The top cover of a 28 g indoor quadcopter closes the body and shows from across a room which way it faces. 200,000 a year.

Datum: centre plane x = 0, nose toward −y, floor z = 0.

- Rim to cover, half outline (x, y): (3.3, −28), (14.2, −19.3), (18.8, −14.7), (20.8, −3), (20.8, 8), (14, 16.5), (6, 21.5). Its edge rises from z 12.5 at the nose to 17.5 at y = 2, then runs level.
- Four flexible tabs, about 1 mm thick, have 1.7 mm eyes: at (±9.3, −23.2), z 12.8, square to the rim, 3.8 mm wide up to z 14.8; and at (±20.8, 2.1), z 17.1, 4.4 mm wide up to z 19.5. Inside its top each tab slopes back 0.3 mm over a height of 0.7 mm, to lead a peg in. The rim may swell 0.7 %.
- Inside: antenna at x = 0, y 2 to 21, up to z 26.7; wire loop at y −24.5, up to z 21.8.
- A socket, top at z 17.8, stands at the tail; its plug pulls out rearward.
- Rotors: 32 mm discs at (±31, ±31), z 22 to 26.
- Stay below z = 35.
- Goes on by hand, without tools.

Facing has to be read from colour and outline, so this is a red ABS moulding with a raised head, two eye notches in front and a fin running 18 mm past the rim's tail. The top stays just under z = 30. A 1.05 mm wall follows the outside, including the hollow fin, which keeps mass down and avoids sink marks on a polished face.

The fin's underside climbs rearward from the rim, which leaves the plug free to pull out and lets the mould part there.

Four pegs, 1.2 mm across and 0.9 mm long, stand on tongues behind the tabs and point outward into the eyes. They reach 0.65 mm into the front eyes and 0.75 mm into the side ones. Swelling of 0.7 % over the 24 mm from the centre to a front tab takes 0.17 mm of that. A ramp under each peg meets the slope inside the tab's top and spreads the tab as the canopy is pushed down. Recesses in the edge, 0.15 mm wider than the tab on each side, locate it.

The part in CadQuery (millimetres):

```python
"""Canopy."""

import math
import cadquery as cq

SPLIT_Z = 11.2  # height at which PLAN holds; the sides lean inward above it by DRAFT
DRAFT = 1
PLAN = [(3.3, -28), (14.2, -19.3), (18.8, -14.7), (20.8, -3), (20.8, 8), (14, 16.5), (6, 21.5)]
NOSE_Y, TAIL_Y = PLAN[0][1], PLAN[-1][1]
RIM_NOSE_Z, RIM_Z, RIM_KNEE_Y = 12.5, 17.5, 2
SEAM = [(NOSE_Y, RIM_NOSE_Z), (RIM_KNEE_Y, RIM_Z)]
COLUMN_Z = (7, 35)
CANOPY_WALL = 1.05
BROW_Z = 21
CROWN = [(-21.5, 27.8), (4.7, 29.2)]
FLANK_HALF, FLANK_Z, FLANK_TAPER, FLANK_FLARE = 2.9, 28, 0.017, 0.18
DECK_ROOT_X, DECK_EDGE_X, DECK_BASE_Z = 6, 22, 8
CANOPY_ROWS = [  # y, sweep of the deck's edge, deck at root and edge, blend radius, top of the spine
    (-29, 0, 13.6, 12.6, 0.8, 33),
    (-23, 0, 15.1, 13.5, 2.5, 33),
    (-17, 0, 17, 15, 4.5, 33),
    (-8, -5.5, 18.8, 16.4, 5, 33),
    (-2.2, -2.5, 20.6, 17.4, 4.5, 33),
    (-0.9, -2.2, 21.2, 19, 4.5, 33),
    (4.5, 0, 21.4, 19.9, 4, 33),
    (5.2, 0, 21.4, 20, 4, 28.8),
    (11, -2.7, 21.3, 20, 3.8, 28.95),
    (16.5, 0, 20.2, 19.4, 3.5, 29.1),
    (22, 0, 19.1, 18.7, 2, 29.3),
    (37.5, 0, 15, 14, 1, 29.7),
]
ROOM_SHIFT = [0, 0, 0, 0, 0.5, 0.5, -0.9, -0.9, 0, 0, 0, 0]  # keeps the wall even at the two steps
FIN_UNDERSIDE = [(TAIL_Y, RIM_Z), (22.6, 20.2), (27, 23.2), (41, 27.2)]
BEVEL = [(2.7, -21.5, 27.8), (3, NOSE_Y, BROW_Z), (4.7, -26, 20.9)]  # facet beside the windscreen
EYE = [(0.5, 19.6), (1, 18.4), (2.7, 20.5)]
TABS = [(0, 0.55, 3.8, 12.9, 1.3), (3, 0.46, 4.4, 17.2, 1.15)]  # side of the plan, place along it, width, peg height, depth of the tongue behind it
PEG_D, PEG_LENGTH = 1.2, 0.9  # a peg reaches 0.65 into a front eye and 0.75 into a rear one, and stays in when the nylon frame swells
PEG_LEAD, PEG_LAND = 0.5, 0.75  # the run of the ramp under a peg, and what it leaves of the tip
TAB_PLAY = 0.15


def lean(height, angle=DRAFT):
    return height * math.tan(math.radians(angle))


def both_sides(half):
    """A closed outline from its half on the +x side."""
    return [*half, *[(-x, y) for x, y in reversed(half)]]


def inset(points, amount):
    """An anticlockwise outline moved inward, with sharp corners."""
    out = []
    for a, b, c in zip([points[-1], *points], points, [*points[1:], points[0]]):
        u = (cq.Vector(b) - cq.Vector(a)).normalized()
        v = (cq.Vector(c) - cq.Vector(b)).normalized()
        p = cq.Vector(b) + cq.Vector(-u.y - v.y, u.x + v.x) * (amount / (1 + u.dot(v)))
        out.append((p.x, p.y))
    return out


def faceted(low, z0, high, z1):
    """A convex solid between two half outlines."""
    outlines = [
        cq.Wire.makePolygon([cq.Vector(x, y, z) for x, y in both_sides(half)], close=True)
        for half, z in ((low, z0), (high, z1))
    ]
    return cq.Solid.makeLoft(outlines, True)


def across(profile, half=80):
    """A profile drawn out to both sides of its plane."""
    return cq.Workplane("YZ").polyline(profile).close().extrude(half, both=True)


def below(line):
    """All that lies under a side profile."""
    return across([(-80, -30), (80, -30), (80, line[-1][1]), *reversed(line), (-80, line[0][1])])


def column(wall, half):
    """The body's plan as a drafted column, a wall's thickness inside the skin."""
    z0, z1 = COLUMN_Z
    return (
        cq.Workplane("XY", origin=(0, 0, z0))
        .polyline(inset(both_sides(half), wall + lean(z0 - SPLIT_Z)))
        .close()
        .extrude(z1 - z0, taper=DRAFT)
    )


def tab_places():
    """Each catch: its place on the rim with y pointing outward, its width, peg height, and its tongue's depth."""
    for side, along, *sizes in TABS:
        a, b = cq.Vector(PLAN[side]), cq.Vector(PLAN[side + 1])
        at, heading = a + (b - a) * along, math.degrees(math.atan2(b.y - a.y, b.x - a.x))
        yield (cq.Location((at.x, at.y, 0), (0, 0, 1), 180 + heading), *sizes)
        yield (cq.Location((-at.x, at.y, 0), (0, 0, 1), 180 - heading), *sizes)


def catch_pin(d, reach=2.0, depth=2.0):
    """A round pin square through the middle of a tab, the way the tab flexes."""
    return cq.Workplane("XZ", origin=(0, reach, 0)).circle(d / 2).extrude(reach + depth)


def canopy_points(row, wall):
    """Half of a section: apex, shoulder, both ends of the blend, the deck's edge, and the way down the flank."""
    y, sweep, root_z, edge_z, blend, top = row
    flare, slope = math.atan(FLANK_FLARE), math.atan2(root_z - edge_z, DECK_EDGE_X - DECK_ROOT_X)
    out = cq.Vector(math.cos(flare), 0, math.sin(flare))
    down = cq.Vector(math.sin(flare), 0, -math.cos(flare))
    deck = cq.Vector(math.cos(slope), 0, -math.sin(slope))
    up = cq.Vector(math.sin(slope), 0, math.cos(slope))
    radius = (FLANK_HALF - FLANK_TAPER * y - FLANK_FLARE * (top - FLANK_Z)) / (1 / math.cos(flare) - FLANK_FLARE)
    centre = cq.Vector(0, y, top - radius)
    shoulder = centre + out * (radius - wall)
    corner = shoulder + down * (((cq.Vector(DECK_ROOT_X, y, root_z) - shoulder).dot(up) - wall) / down.dot(up))
    reach = (blend + wall) * math.tan((math.pi / 2 - flare - slope) / 2)
    edge = cq.Vector(DECK_EDGE_X, y + sweep, edge_z - wall / math.cos(slope))
    return cq.Vector(0, y, top - wall), shoulder, corner - down * reach, corner + deck * reach, edge, down


def canopy_section(row, wall):
    def other(p):
        return cq.Vector(-p.x, p.y, p.z)

    apex, shoulder, upper, lower, edge, down = canopy_points(row, wall)
    foot = cq.Vector(edge.x, edge.y, DECK_BASE_Z)
    deck = [lower, edge, foot, other(foot), other(edge), other(lower)]
    return cq.Wire.assembleEdges([
        cq.Edge.makeThreePointArc(other(shoulder), apex, shoulder),
        cq.Edge.makeLine(shoulder, upper),
        cq.Edge.makeTangentArc(upper, down, lower),
        *[cq.Edge.makeLine(a, b) for a, b in zip(deck, deck[1:])],
        cq.Edge.makeTangentArc(other(upper), other(down), other(lower)),
        cq.Edge.makeLine(other(upper), other(shoulder)),
    ])


def canopy_body(wall=0.0):
    """Deck, head and fin as one solid that runs on below the seam; with a wall, the room inside."""
    rows = [(row[0] + shift * wall, *row[1:]) for row, shift in zip(CANOPY_ROWS, ROOM_SHIFT)]
    apex, shoulder, *_, down = canopy_points(rows[-1], wall)
    low = shoulder + down * 6
    brow, front, rear = cq.Vector(NOSE_Y, BROW_Z), cq.Vector(CROWN[0]), cq.Vector(CROWN[1])
    ahead, behind = brow + (brow - front), rear + (rear - front) * 2
    skyline = [(ahead.x, ahead.y), (ahead.x, 0), (behind.x, 0), (behind.x, behind.y), CROWN[0]]
    tip = (  # the fin's round tip
        cq.Workplane("XZ", origin=(0, apex.y, 0))
        .moveTo(0, low.z)
        .lineTo(low.x, low.z)
        .lineTo(shoulder.x, shoulder.z)
        .tangentArcPoint((0, apex.z), relative=False)
        .close()
        .revolve(180, (0, 0, 0), (0, 1, 0))
    )
    body = (
        cq.Workplane(obj=cq.Solid.makeLoft([canopy_section(row, wall) for row in rows], True))
        .union(tip)
        .intersect(column(wall, [*PLAN, (PLAN[-1][0], behind.x)]))
        .intersect(across(inset(skyline, wall)))
    )
    for side in (1, -1):
        a, b, c = (cq.Vector(side * x, y, z) for x, y, z in BEVEL)
        facet = cq.Plane(a, b - a, (b - a).cross(c - a) * side)
        body = body.cut(cq.Workplane(facet).workplane(offset=-wall).rect(200, 200).extrude(100))
    return body


def tab_notch(width, depth, z0):
    """The recess in the canopy's edge that a tab stands in; it opens upward."""
    half, z1 = width / 2 + TAB_PLAY, z0 + 10
    return faceted([(half, -depth), (half, 2)], z0, [(half + lean(10), -depth - lean(10)), (half + lean(10), 2)], z1)


def eye_notches(reach=1.0):
    return (
        cq.Workplane("XZ", origin=(0, NOSE_Y - reach, 0))
        .polyline(EYE)
        .close()
        .extrude(-reach - CANOPY_WALL - 0.4)
        .mirror("YZ", union=True)
    )


def peg_ramp(depth):
    """Foot and top of the ramp that leads a peg past its tab, from the peg's axis."""
    tip = PEG_LENGTH - depth
    return (tip - PEG_LEAD, -PEG_D / 2), (tip, PEG_D / 2 - PEG_LAND)


def canopy_peg(depth):
    """A peg on its tongue, with its ramp underneath."""
    root, (foot, top) = -depth - 0.3, peg_ramp(depth)
    under = cq.Vector(foot) + (cq.Vector(foot) - cq.Vector(top)) * 0.5
    profile = [(root, under.y), (under.x, under.y), top, (top[0], PEG_D), (root, PEG_D)]
    return catch_pin(PEG_D).intersect(across(profile, 3))


backing = cq.Workplane()  # walls round the four notches, up to the middle of the deck
for place, width, peg_z, depth in tab_places():
    half, back = width / 2 + TAB_PLAY + CANOPY_WALL, -depth - CANOPY_WALL
    block = faceted([(half, back), (half, 0)], peg_z - 2, [(half + lean(8), back - lean(8, 2)), (half + lean(8), 0)], peg_z + 6)
    backing = backing.union(block.moved(place))
backing = backing.intersect(canopy_body(CANOPY_WALL / 2))

canopy = (
    canopy_body()
    .cut(canopy_body(CANOPY_WALL))
    .union(backing)
    .cut(below(SEAM + FIN_UNDERSIDE))
)
for place, width, peg_z, depth in tab_places():  # tongue, notch and peg
    half, back, foot = width / 2, -depth - CANOPY_WALL + 0.05, peg_z - PEG_D / 2 - 0.1
    tongue = faceted([(half - 0.1, back + 0.05), (half - 0.1, -depth)], foot, [(half, back), (half, -depth)], peg_z + 1.2)
    canopy = (
        canopy.union(tongue.moved(place))
        .cut(tab_notch(width, depth, foot).moved(place))
        .union(canopy_peg(depth).val().moved(place * cq.Location((0, 0, peg_z))))
    )
canopy = canopy.cut(eye_notches())

result = canopy
```
